- Floor of the heater casing under a vacuum pump. It carries the casing and its insulation on three posts that hang from the boiler. Angles are from the mains inlet's side, radii from the pump's axis.
- Posts: hexagonal, 10 mm across flats, M6 inside, at radius 50 and 60°, 180° and 300°. They hang on welded studs and may stand slightly out of place.
- Casing: a steel drum of 197 bore, fixed round this part's edge.
- A drain tube, 8 outside, comes down through it at radius 88 and 180°. The casing is lowered off over it for service.
- On the axis a loose ceramic pin, 6 across, stands on this part. The user pushes it up from below to reset a thermal switch. It must not fall out.
- An earth stud stands on top at radius 88 and 0°.
- Worst load: the pump set down on its casing, 216 N from drum to posts.
- 400 a year.

Everything here lies in one plane, so the tray is a flat disc, laser cut from 2 mm DC01. The steel takes the weld to the casing and the earth stud. At 196.8 across it fits the 197 drum with 0.1 a side, close enough to tack.

The three post holes are 7 mm for M6 bolts. That gives 0.5 of play each way for posts that stand slightly off. The drain hole is 12, so the 8 mm tube has 2 all round and slips through when the casing is lowered.

The centre hole is 4 mm. The 6 mm pin rests over it and cannot drop through, while a thin rod from below can still push it up.

With the pump set down, bending at the post circle averages about 216 / (4π) × 1.14 = 20 N·mm per mm, or 6 × 20 / 2² = 30 MPa. The holes and the three separate posts raise it locally; DC01 yields at 140 MPa or more.

The part in FreeCAD (millimetres):

```python
"""Casing tray."""

import math

import FreeCAD as App
import Part
from FreeCAD import Vector

WELD_PLAY = 0.2
SHEET_T = 2
CASING_D = 200
CASING_T = 1.5
CASING_BORE = CASING_D - 2 * CASING_T
STUD_CIRCLE = 100
STUDS = 3
TRAY_HOLE = 7
DRAIN_X = -88
DRAIN_HOLE = 12
RESET_HOLE = 4


def make_bolted_disc(d, circle, count, hole, thickness=SHEET_T):
    disc = Part.makeCylinder(d / 2, thickness)
    holes = []
    for i in range(count):
        angle = math.radians(180 / count + i * 360 / count)
        pos = Vector(circle / 2 * math.cos(angle), circle / 2 * math.sin(angle), -1)
        holes.append(Part.makeCylinder(hole / 2, thickness + 2, pos))
    return disc.cut(holes)


tray = make_bolted_disc(CASING_BORE - WELD_PLAY, STUD_CIRCLE, STUDS, TRAY_HOLE)
tray = tray.cut(Part.makeCylinder(RESET_HOLE / 2, SHEET_T + 2, Vector(0, 0, -1)))
tray = tray.cut(Part.makeCylinder(DRAIN_HOLE / 2, SHEET_T + 2, Vector(DRAIN_X, 0, -1)))

result = tray
Part.show(result)
```
